A toy robot's face has two eye openings with a blue lamp behind them. We need the one-piece visor that covers both and glows.

Datum: the middle of the face, level with two 2.5 mm holes that stand 15 mm to each side and go through the 2 mm wall. Each eye lies 3 to 12 mm from the middle and reaches from 6.5 mm below the datum to 1 mm above; at its inner side the top is 1 mm below the datum.

The face is curved: at 18 mm to the side it has fallen back by about 6 mm. Raised cheek guards begin 19.5 mm out, a mouth plate 13 mm below and a crest 8 mm above.

The visor must sit close on the curve, show no fixings, and survive drops and prodding fingers. Colour goes through the material; paint isn't allowed. Quantity: 50,000 a year.

Light has to pass and a dropped head mustn't crack the visor, so I choose tinted polycarbonate, injection moulded in a polished mould.

The visor is a shell 1.6 mm thick whose back follows the face's own curve. It therefore lies flat against the face, and the mould's core has the same shape. The outline is a shallow V over both eyes, about 36 mm wide. It overlaps the openings by 1.7 mm or more, which leaves a rim for cement, and it stays inside the cheek guards.

A low lip on the visor's back fits inside each eye opening, and the two set its position with 0.05 mm of play a side. They are 1.5 mm high, so they end within the 2 mm wall. Both point straight back, along the mould's opening, rather than square to the curved surface, so they need no slide.

Pegs in the face's two holes would be plainer, but would fail the need to show no fixings. The tint is clear, so both pegs and their holes could be seen through it, and pegs 2.4 mm thick on a 1.6 mm wall would also leave sink marks in the polished front. The lips only trace the edges of the eyes, and at less than 0.8 mm they are under half as thick as the wall. The cement is a clear one, since it lies behind the tint too. The empty holes would still show, so I ask the face's designer to close both: 2.5 mm across, 15 mm to each side of the datum.

The model, in build123d:

```python
"""Visor, drawn in its place on the robot: z = 0 is the ground, and the face looks toward +y.
The brief's datum is at x = 0, z = 399, where the face stands at about y = 29."""

import math
from functools import cache
from itertools import accumulate
from typing import NamedTuple
from build123d import *

WALL = 2.0
THIN = 1.6  # wall of inner mouldings, trims and small shells
RIB = 1.2
DRAFT = math.tan(math.radians(1.5))  # outer walls
RIB_DRAFT = math.tan(math.radians(0.6))  # ribs, bosses and bores
END_DRAFT = math.tan(math.radians(2.5))  # the ends of round forms that lie in a parting
COVE, THIN_COVE = WALL / 2, THIN / 2  # radii of inside corners
LAND, SEAT = 5, 2.5  # the part of a through bore, and of a blind one, that has no draft
SNUG = 0.05  # a side, between pieces that only locate each other
OVERRUN = 8  # how far a half's body is drawn past its parting before it is trimmed
SPIGOT = 1.2  # how far a screw boss enters its partner
LIP, LIP_HEIGHT = 0.6, 1.5  # the visor's lips: thickness before draft, which adds up to 0.16, and height


class Screw(NamedTuple):
    """A self-tapping pan-head screw, with its holes and bosses."""
    d: float
    length: float
    head: float
    head_height: float
    pilot: float
    clearance: float
    recess: float
    boss: float
    head_boss: float
    floor: float


SHELL_SCREW = Screw(2.6, 8, 4.9, 2.16, 2.1, 2.9, 5.6, 5.2, 8.4, 2.0)
SMALL_SCREW = Screw(2.0, 6, 3.8, 1.66, 1.6, 2.3, 4.2, 4.2, 6.8, 1.6)
HEIGHT = 430
NECK_Z = 357
HEAD_ROWS = [(NECK_Z, 22, 21), (365, 23.5, 25), (375, 25.2, 28), (390, 25.3, 29.5), (404, 24.5, 28.5), (413, 22, 25.5), (421, 17, 19.5), (426, 11, 12),
             (HEIGHT - 2.4, 5, 5)]
EYE = [(3, 393.5), (9.5, 392.5), (12, 395), (12, 400), (3, 398)]  # the face's right eye opening at y = 22; it widens toward the front by RIB_DRAFT
VISOR = [(0, 399), (17, 404), (18, 396), (11, 390), (0, 392)]
MODULE = 0.5
SHIFT = 0.3
PINION, WHEEL, OUTPUT = 10, 28, 40  # teeth
STAGE = MODULE * (PINION + WHEEL) / 2 + 0.05
LAST_STAGE = MODULE * (PINION + OUTPUT) / 2 + 0.05
WORM_D = 5
WORM_STAGE = MODULE * (WHEEL / 2 - SHIFT) + WORM_D / 2 + 0.05
GEAR_PIN = 2
MOTOR_FLATS = 15
MOTOR_NOSE = (6, 1.6)
MOTOR_TAIL = (10, 2)
MOTOR_TAGS = 7.5
CASE_X, CASE_Y, CASE_Z = (-21.7, 20.8), (-11.2, 29.4), (-7.7, 10)  # the room in a worm gearbox
CASE_MOTOR_X, CASE_EAR_X, CASE_EAR_THICK, CASE_EARS = 3.5, 18, 2.6, (-16.5, 35)
CASE_SCREWS, CASE_PIN, OUTPUT_HUB = [(-15.5, -4.5), (17, 25.8)], (-6.4, 18), 7.4
X, Y, Z = Vector(1, 0, 0), Vector(0, 1, 0), Vector(0, 0, 1)


def sin(degrees):
    return math.sin(math.radians(degrees))


def cos(degrees):
    return math.cos(math.radians(degrees))


def flipped(points):
    return [(-p[0], *p[1:]) for p in reversed(points)]


def both(points):
    """A whole outline from its right half."""
    return [*points, *(p for p in flipped(points) if p[0])]


def rect(u0, u1, v0, v1):
    return [(u0, v0), (u1, v0), (u1, v1), (u0, v1)]


def centred(u, v, width, height):
    return rect(u - width / 2, u + width / 2, v - height / 2, v + height / 2)


def inset(points, by):
    """An outline with each side moved inward."""
    ring = [Vector(*p[:2]) for p in points]
    way = math.copysign(1, sum(a.cross(b).Z for a, b in zip(ring, ring[1:] + ring[:1])))
    normals = [Z.cross(b - a).normalized() * way for a, b in zip(ring, ring[1:] + ring[:1])]
    return [tuple(p + (m + n) * (by / (1 + m.dot(n))))[:2] for p, m, n in zip(ring, normals[-1:] + normals, normals)]


def polyhedron(facets):
    return Solid(Shell([Face(Wire.make_polygon(corners)) for corners in facets])).fix()


def convex(planes):
    """The solid behind all planes, each a normal and its distance from the origin."""
    facets = []
    for normal, far in planes:
        frame = Plane(normal * far, z_dir=normal)
        ring = [frame.from_local_coords(p) for p in rect(-900, 900, -900, 900)]
        for other, limit in planes:
            if other is not normal:
                out, kept = [other.dot(p) - limit for p in ring], []
                for a, b, p, q in zip(ring, ring[1:] + ring[:1], out, out[1:] + out[:1]):
                    kept += [a] * (p < 1e-7) + ([a + (b - a) * (p / (p - q))] if min(p, q) < -1e-7 and max(p, q) > 1e-7 else [])
                ring = kept
        if len(ring) > 2:
            facets.append(ring)
    return polyhedron(facets)


def evened(rows, count):
    """Rows at even steps, on curves that pass through the given ones and never overshoot them."""
    steps = [math.hypot(b[0] - a[0], max(abs(v - u) for u, v in zip(a[1:4], b[1:4]))) for a, b in zip(rows, rows[1:])]
    rates = [[(v - u) / h for u, v in zip(a, b)] for a, b, h in zip(rows, rows[1:], steps)]
    slopes = [rates[0], *([2 * p * q / (p + q) if p * q > 0 else 0 for p, q in zip(a, b)] for a, b in zip(rates, rates[1:])), rates[-1]]
    starts, out = [0, *accumulate(steps)], []
    for i in range(count):
        s = i * starts[-1] / (count - 1)
        k = max(j for j in range(len(steps)) if starts[j] <= s)
        t, h = (s - starts[k]) / steps[k], steps[k]
        out.append([(1 + 2 * t) * (1 - t) ** 2 * a + t * (1 - t) ** 2 * h * p + t * t * (3 - 2 * t) * b + t * t * (t - 1) * h * q
                    for a, b, p, q in zip(rows[k], rows[k + 1], slopes[k], slopes[k + 1])])
    return out


def turned(profile, origin, axis, toward, angle=360):
    """A profile of (radius, distance along the axis), revolved from the side toward."""
    origin = Vector(origin)
    return Solid.revolve(Face(Wire.make_polygon([origin + toward * r + axis * s for r, s in profile])), angle, Axis(origin, axis))


def coned(profile, true_at):
    """The profile of a round form with draft on its flat ends; its sizes hold at the radius true_at."""
    ring, way = list(profile), math.copysign(END_DRAFT, sum(r0 * s1 - r1 * s0 for (r0, s0), (r1, s1) in zip(profile, profile[1:] + profile[:1])))
    for k, (r1, s1) in enumerate(profile):
        r0, s0 = profile[k - 1]
        if s0 == s1:
            ring[k - 1], ring[k] = ((r, s1 + way * math.copysign(1, r1 - r0) * (r - true_at)) for r in (r0, r1))
    return ring


class Half:
    """One side of a parting plane: u and v lie in the plane, and h rises along the way that the mould's cavity draws off.
    A form given a wall is the room inside that form; a negative wall grows it."""

    def __init__(self, origin, u, v, pull):
        self.origin, self.u, self.v, self.pull = Vector(origin), u, v, pull

    def at(self, u, v, h=0.0):
        return self.origin + self.u * u + self.v * v + self.pull * h

    def opposite(self):
        return Half(self.origin, self.u, self.v, -self.pull)

    def swapped(self):
        return Half(self.origin, self.v, self.u, self.pull)

    def height(self, point):
        return (point - self.origin).dot(self.pull)

    def depth(self, body, u, v):
        """How high a body stands at this place."""
        return max(self.height(p) for p, _ in body.find_intersection_points(Axis(self.at(u, v), self.pull)))

    def tiers(self, *levels):
        """A solid through outlines whose sides run parallel, each with its h."""
        rings = [[self.at(*p[:2], h) for p in outline] for outline, h in levels]
        sides = [[low[k - 1], low[k], high[k], high[k - 1]] for low, high in zip(rings, rings[1:]) for k in range(len(low))]
        return polyhedron([rings[0], rings[-1], *sides])

    def pad(self, outline, h0, h1, slope=DRAFT):
        """The outline at h0, narrowing toward h1."""
        return self.tiers((outline, h0), (inset(outline, slope * abs(h1 - h0)), h1))

    def rounded(self, body, r, h):
        """A body with all edges rounded but those at h."""
        return body.fillet(r, [edge for edge in body.edges() if abs(self.height(edge.center()) - h) > 0.01])

    def tub(self, outline, h0, h1, r, slope=RIB_DRAFT):
        """A pad that is rounded away from h0."""
        return self.rounded(self.pad(outline, h0, h1, slope), r, h0)

    def rib(self, outline, tip, root):
        return self.pad(outline, tip, root, -RIB_DRAFT)

    def web(self, outline, tip, floor):
        """A rib that meets a flat floor in a cove."""
        with BuildPart() as part:
            add(self.rib(outline, tip, floor + 1))
            add(self.pad(inset(outline, -2 * COVE), floor, floor + 2, 0))
            fillet(part.edges(Select.NEW), COVE)
        return part.part

    def relief(self, outline, face, height):
        """A low bevelled panel on a flat face."""
        return self.tiers((inset(outline, -0.33), face - 1.5), (inset(outline, -0.3), face - 0.5), (inset(outline, 0.6 * height), face + height))

    def plinth(self, outline, top, bevel, wall=0.0, base=-OVERRUN):
        """A drafted block with a bevelled top; the outline is that at the parting."""
        shoulder = top - bevel - 0.4 * wall
        return self.tiers(*((inset(outline, wall + DRAFT * min(h, shoulder) + 0.8 * max(h - shoulder, 0)), h) for h in (base - wall, shoulder, top - wall)))

    def post(self, u, v, d, h0, h1, slope=-RIB_DRAFT):
        """Round, d across at h0; it widens toward h1 unless a slope is given."""
        plane = Plane(self.at(u, v, h0), x_dir=self.u * cos(37) + self.v * sin(37), z_dir=self.pull * (h1 - h0))
        return Solid.make_cone(d / 2, d / 2 - slope * abs(h1 - h0), abs(h1 - h0), plane) if slope else Solid.make_cylinder(d / 2, abs(h1 - h0), plane)

    def hole(self, u, v, d, h0, h1):
        return self.post(u, v, d, h0, h1, 0)

    def turned(self, u, v, profile):
        """Round about the mould's way, from a profile of (radius, h)."""
        return turned([(0, profile[0][1]), *profile, (0, profile[-1][1])], self.at(u, v), self.pull, self.u * cos(37) + self.v * sin(37))

    def bearing(self, u, v, d, h0, h1):
        """A long bore, cored from both ends: it is d across in the middle."""
        middle, flare = (h0 + h1) / 2, d / 2 + RIB_DRAFT * (h1 - h0 - LAND) / 2
        return self.turned(u, v, [(flare + 0.3, h0 - 0.1), (flare, h0 + 0.3), (d / 2, middle - LAND / 2), (d / 2, middle + LAND / 2), (flare, h1 - 0.3),
                                  (flare + 0.3, h1 + 0.1)])

    def socket(self, u, v, d, mouth, end, floor, step=0.0):
        """A blind bore with a lead-in. It is d across as far as end, where it may step down, and is cored on with draft to its floor."""
        r, end = d / 2, min(end, floor - 0.5)
        flare = r + RIB_DRAFT * max(end - mouth - SEAT, 0)
        seat = [(flare + 0.35, mouth - 0.1), (flare, mouth + 0.4), *[(r, end - SEAT)] * (end - mouth > SEAT + 0.5), (r, end)]
        return self.turned(u, v, [*seat, *[(r - step, end)] * (step > 0), (r - step - RIB_DRAFT * (floor - end), floor)])

    def slot(self, a, b, d, h0, h1, slope=0.0):
        """Round-ended, from centre a to centre b."""
        def ring(r, h):
            p, q = self.at(*a, h), self.at(*b, h)
            along = (q - p).normalized() * r
            side = self.pull.cross(along)
            return Wire([Edge.make_line(p + side, q + side), Edge.make_three_point_arc(q + side, q + along, q - side), Edge.make_line(q - side, p - side),
                         Edge.make_three_point_arc(p - side, p - along, p + side)])
        if slope:
            return Solid.make_loft([ring(d / 2, h0), ring(d / 2 - slope * abs(h1 - h0), h1)], ruled=True)
        return Solid.extrude(Face(ring(d / 2, h0)), self.pull * (h1 - h0))

    def barrel(self, u, v, along, profile, true_at=None):
        """Round about a line that lies in the parting and passes through u, v."""
        return turned(coned(profile, true_at) if true_at else profile, self.at(u, v), along, -self.pull)

    def rod(self, u, v, along, d, s0, s1):
        return self.barrel(u, v, along, rect(0, d / 2, s0, s1))

    def block(self, rim, crown, wall=0.0, r=2.5, flat=None, cove=0.0):
        """A faceted block with blended edges: r outside, cove in its room.
        Its drafted sides rise from the rim's corners (u, v, h) to their h, and facets lead on to the crown's points."""
        points = [self.at(*inset(rim, DRAFT * h)[k], h) for k, corner in enumerate(rim) for h in (-2 * OVERRUN, corner[2])] + [self.at(*p) for p in crown]
        blend, planes = cove if wall else r, []
        for facet in ConvexPolyhedron(points, align=None, mode=Mode.PRIVATE).faces().sort_by(SortBy.AREA, reverse=True):
            if all(facet.normal_at().dot(normal) < cos(2) for normal, _ in planes):
                planes.append((facet.normal_at(), facet.normal_at().dot(facet.center()) - wall - blend))
        core = convex(planes + [(flat.pull, flat.pull.dot(flat.origin) - wall - blend)] if flat else planes)
        return core.offset_3d([], blend, kind=Kind.ARC) if blend else core

    def limb(self, rows, wall=0.0, open_start=False, count=12):
        """A flowing body along v through rows (v, u0, u1, h, rise, run): rise and run are the sizes of its rounded corners, along h and along u."""
        rows, inner = evened(rows, count), []
        for k, row in enumerate(rows):
            a, b = rows[max(k - 1, 0)], rows[min(k + 1, count - 1)]
            growth = [way * (b[i] - a[i]) / (b[0] - a[0]) for i, way in ((1, -1), (2, 1), (3, 1))]
            mean = sum(growth) / 3
            shift = wall * (-1 if open_start else 1) if k == 0 else -wall if k == count - 1 else wall * mean / math.hypot(1, mean)
            low, high, top = (wall * math.hypot(1, g) - g * shift for g in growth)
            inner.append((row[0] + shift, row[1] + low, row[2] - high, row[3] - top, max(row[4] - top, 0.8), max(row[5] - (low + high) / 2, 0.8)))
        sections = []
        for k, (v, u0, u1, h, rise, run) in enumerate(inner):
            lean, run = DRAFT * (1 - 2 * k / (count - 1)), min(run, (u1 - u0) / 2 - DRAFT * h - 0.4)
            side = [(0, -OVERRUN - wall), (0, h - rise), (0, h - 0.45 * rise), (0.45 * run, h), (run, h)]
            left, right = ([self.at(u + way * (du + DRAFT * z), v + lean * z, z) for du, z in side] for u, way in ((u0, 1), (u1, -1)))
            sections.append(Wire([Edge.make_line(*left[:2]), Edge.make_bezier(*left[1:]), Edge.make_line(left[-1], right[-1]), Edge.make_bezier(*right[:0:-1]),
                                  Edge.make_line(right[1], right[0]), Edge.make_line(right[0], left[0])]))
        return Solid.make_loft(sections)

    def coved(self, room, r, axis, *ends, above=-OVERRUN):
        """A room with a cove round its first (0) or last (-1) end along the axis."""
        faces = room.faces().sort_by(axis)
        return room.fillet(r, [edge for end in ends for edge in faces[end].edges() if self.height(edge.center()) > above])

    def roll(self, rows, top, wall=0.0):
        """Sides that roll over from an outline at the parting to a smaller one at the top; rows are (u, v) of both."""
        def level(t):
            share = 0.3 * t + 0.7 * t * t * (t > 0)
            return Wire.make_polygon([self.at(*p, t * top) for p in inset([(u + (p - u) * share, v + (q - v) * share) for u, v, p, q in rows], wall)])
        return Solid.make_loft([level(t) for t in (-0.1 - wall / 50, 0.25, 0.6, 1 + wall / 50)])

    def beyond(self):
        return self.pad(rect(-500, 500, -500, 500), 0, -200, 0)

    def head_boss(self, u, v, meet=SPIGOT, screw=SHELL_SCREW):
        """The boss that a screw's head bears in. It meets its partner at h = meet, in a socket that locates the two shells."""
        return self.post(u, v, screw.head_boss, meet - SPIGOT, 60)

    def head_holes(self, u, v, meet=SPIGOT, screw=SHELL_SCREW, play=SNUG, toward=None):
        """The socket for the partner's boss, the screw's hole and its head's recess. A socket that points toward a place is a slot, with its play along it only."""
        mouth, seat, hole = meet - SPIGOT, meet + screw.floor, max(screw.clearance / 2, screw.d / 2 + play)
        bore = [(hole, meet), (hole, seat), (screw.recess / 2, seat), (screw.recess / 2 + 60 * RIB_DRAFT, seat + 60)]
        if toward:
            way, d = (Vector(toward) - (u, v)).normalized() * play, screw.boss + 2 * SNUG
            ends = (u - way.X, v - way.Y), (u + way.X, v + way.Y)
            return self.turned(u, v, bore).fuse(self.slot(*ends, d + 0.6, mouth - 0.1, mouth + 0.4, 0.6), self.slot(*ends, d, mouth + 0.4, meet))
        socket = screw.boss / 2 + play
        return self.turned(u, v, [(socket + 0.3, mouth - 0.1), (socket, mouth + 0.4), (socket, meet), *bore])

    def boss(self, u, v, tip=-SPIGOT, screw=SHELL_SCREW):
        """The boss that a screw cuts its thread in."""
        return self.post(u, v, screw.boss, tip, 60)

    def pilot(self, room, u, v, tip=-SPIGOT, screw=SHELL_SCREW):
        """Its pilot hole with a lead-in, cored down to the wall."""
        return self.socket(u, v, screw.pilot, tip, tip + 4, min(self.depth(room, u, v) - 0.2, tip + 10 * screw.pilot))

    def tie(self, u, v, du, dv, width):
        """A web from a boss to the wall beside it."""
        return self.slot((u, v), (u + du, v + dv), width, 0.1, 60, -RIB_DRAFT)

    def screw_at(self, u, v, seat):
        """The place of a screw that is driven from this side."""
        return Plane(self.at(u, v, seat), x_dir=self.u, z_dir=self.pull).location


def shell(skin, room, inside, beyond):
    """A half shell: the skin less its room, with the bosses and ribs that stand in the room, trimmed at the parting."""
    with BuildPart() as part:
        add(skin)
        add(room.cut(*inside) if inside else room, mode=Mode.SUBTRACT)
        add(beyond, mode=Mode.SUBTRACT)
        for feature in inside:
            if (proud := feature & beyond) and proud.volume > 0.01:
                add(proud)
    return part.part


ORIGIN = Vector(0, 0, 0)
FRONT = Half(ORIGIN, X, Z, Y)
UP, DOWN = Half(ORIGIN, X, Y, Z), Half(ORIGIN, X, Y, -Z)


def sides(outline, heights):
    return both([(*p, h) for p, h in zip(outline, heights)])


@cache
def skull(half, wall=0.0):
    return half.limb([(z, -w, w, h, 0.75 * h, 0.8 * w) for z, w, h in HEAD_ROWS], wall)


OUTPUT_Z = (5.1, 9.6)
CASE_GEARS = [(LAST_STAGE, STAGE), (LAST_STAGE, 0)]  # the worm's wheel, then the middle gear
CASE_WORM_Y = STAGE + WORM_STAGE


def gearbox_half(half):
    depth = CASE_Z[1] if half is UP else -CASE_Z[0]
    x1, y1 = CASE_X[1] + THIN, CASE_Y[1] + THIN
    case = half.tub(inset(rect(*CASE_X, *CASE_Y), -THIN), 0, depth + THIN, THIN_COVE + THIN)
    ears = [half.pad(rect(CASE_EAR_X - CASE_EAR_THICK, CASE_EAR_X, y - math.copysign(5, y), y + math.copysign(3.2, y)), 0, 4, RIB_DRAFT) for y in CASE_EARS]
    room = half.tub(rect(*CASE_X, *CASE_Y), -2, depth, THIN_COVE)
    inside = [half.rib(rect(CASE_MOTOR_X + 0.15, CASE_MOTOR_X + 1.5, CASE_WORM_Y - 4.9, y1), 0, 20)]
    if half is UP:
        skin = case.fuse(*ears, *(half.post(*at, 5.5, depth, depth + THIN + 1.2, 0.2) for at in CASE_GEARS))
        inside += [*(half.boss(*at, screw=SMALL_SCREW) for at in CASE_SCREWS),
                   *(half.rib(centred(x, CASE_WORM_Y, RIB, 10), MOTOR_FLATS / 2 + 0.1, 20) for x in (-16, -2))]
        holes = [*(half.pilot(room, *at, screw=SMALL_SCREW) for at in CASE_SCREWS), *(half.hole(*at, GEAR_PIN + 0.1, 0, sum(CASE_PIN) + 0.2) for at in CASE_GEARS),
                 half.hole(0, 0, OUTPUT_HUB + 0.2, 0, 20)]
    else:
        skin = case.fuse(*ears)
        inside += [*(half.head_boss(*at, screw=SMALL_SCREW) for at in CASE_SCREWS), half.rib(rect(CASE_SCREWS[1][0] - 1.5, x1, CASE_SCREWS[1][1] - 1.5, y1), 0, 20),
                   *(half.post(*at, 4.6, 2, 20) for at in CASE_GEARS), half.post(0, 0, 9.8, 0.25 - OUTPUT_Z[0], 20)]
        holes = [*(half.head_holes(*at, screw=SMALL_SCREW) for at in CASE_SCREWS), *(half.hole(*at, GEAR_PIN + 0.1, 0, 0.2 - CASE_PIN[0]) for at in CASE_GEARS),
                 half.post(0, 0, OUTPUT_HUB + 0.3, -OUTPUT_Z[0], 20, RIB_DRAFT)]
    with BuildPart() as part:
        add(shell(skin, room, inside, half.beyond()))
        add(holes + gearbox_notches(), mode=Mode.SUBTRACT)
    return part.part


def gearbox_notches():
    """Seats for the motor's nose and tail, ways for its tags, and the holes of the mounting ears."""
    tail = CASE_X[0] - 3, CASE_X[0] + 0.2
    return [UP.rod(0, CASE_WORM_Y, X, MOTOR_NOSE[0] + 0.1, CASE_MOTOR_X - 1, CASE_MOTOR_X + 3), UP.rod(0, CASE_WORM_Y, X, MOTOR_TAIL[0] + 0.1, *tail),
            *(UP.rod(0, CASE_WORM_Y + way * MOTOR_TAGS, X, 2.6, *tail) for way in (1, -1)),
            *(UP.rod(0, y, X, SHELL_SCREW.clearance, CASE_EAR_X - 4, CASE_EAR_X + 1) for y in CASE_EARS)]


def make_gearbox_base():
    return gearbox_half(DOWN)


base = make_gearbox_base()
half = FRONT
body = lambda wall: skull(FRONT, wall)
outline = both(VISOR)
eyes = [EYE, flipped(EYE)]
thick = THIN

with BuildPart() as part:
    add(half.pad(inset(outline, -0.3), 2, 45, RIB_DRAFT))
    add(body(-thick), mode=Mode.INTERSECT)
    add(body(0), mode=Mode.SUBTRACT)
    for eye in eyes:  # a lip has the taper of its opening, so its play is even
        lip = half.rib(inset(eye, SNUG), 22, 34) - half.pad(inset(eye, SNUG + LIP), 21, 35, RIB_DRAFT)
        add(lip & body(-thick / 2))
    add(body(LIP_HEIGHT), mode=Mode.SUBTRACT)  # the lips end inside the face's wall

result = part.part
```
